A robot's tower cover comes as two formed ABS halves. They have to become one sleeve that can be lowered over the frame, with the seam shut against spilled samples and 70% ethanol. Design the piece that joins them from inside.

The seam is 0.5 mm wide and runs up one side, across the roof and down the other. Heights count from the cover's foot. At the seam the inside has a radius of 85 mm up to 373.8 mm. Then comes a 45° bevel, and a roof whose inside is at 383.5 mm on the seam and falls 1.2° towards front and back.

Adhesive needs 0.1 to 0.2 mm where the gap is narrowest. Someone may push the top of the tower with 20 N. Yearly need: 400.

One continuous strap backs the seam, with no joint of its own where liquid could pass. It is a strip of 1.5 mm ABS, the same plastic as the halves, so that it bonds to them. The strip is laser-cut flat and bent hot over a form.

Only four bends are needed, 45° each, where wall, bevel and roof meet. Their inside radius is 3 mm.

At 16 mm wide, the strap gives each half nearly 8 mm to bond on. Over some 900 mm of length that is about 7,000 mm², far more than a 20 N push asks.

The strap is flat across its width and the wall is round, so its edges come nearest. They stay 0.2 mm off the wall and about 0.1 mm off the bevel, and the adhesive fills the wider middle. Under the roof the edges are nearest too.

The ends stop 5 mm above the cover's foot.

CAD program (OpenSCAD, mm):

```openscad
// Seam strap. Up one side, across the roof and down the other: it makes one sleeve of the two shells, and shuts their seam.

$fn = 96;

SHEET = 1.5;
TOWER_D = 176;
TOWER_H = 386.5;
TOWER_CHAMFER = 11.5;
SHELL_WALL = 3;
// bonded behind the seam
STRAP_W = 16;
STRAP_R = 3;
STRAP_Z = 5;
BOND = 0.2;
ROOF_DRAFT = 1.2;  // the top falls away from the seam
STRAP_Y = sqrt(pow(TOWER_D / 2 - SHELL_WALL, 2) - pow(STRAP_W / 2, 2)) - BOND;
STRAP_RIM = TOWER_H - TOWER_CHAMFER - SHELL_WALL * tan(22.5);
STRAP_TOP = TOWER_H - SHELL_WALL - STRAP_W / 2 * tan(ROOF_DRAFT) - BOND;

// Filled arch; its legs run on below STRAP_Z, so that the feet can be cut square.
module arch(inset) {
    side = STRAP_Y - inset;
    rim = STRAP_RIM - inset * tan(22.5);
    top = STRAP_TOP - inset;
    r = STRAP_R + SHEET - inset;
    foot = STRAP_Z - 2 * (STRAP_R + SHEET);
    half = [[side, foot], [side, rim], [side - top + rim, top]];

    offset(r = r)
        offset(delta = -r)
            polygon(concat(half, [for (i = [2:-1:0]) [-half[i][0], half[i][1]]]));
}

rotate([90, 0, 90])
    linear_extrude(height = STRAP_W, center = true)
        intersection() {
            difference() {
                arch(0);
                arch(SHEET);
            }
            translate([-TOWER_D / 2, STRAP_Z])
                square([TOWER_D, TOWER_H]);
        }
```
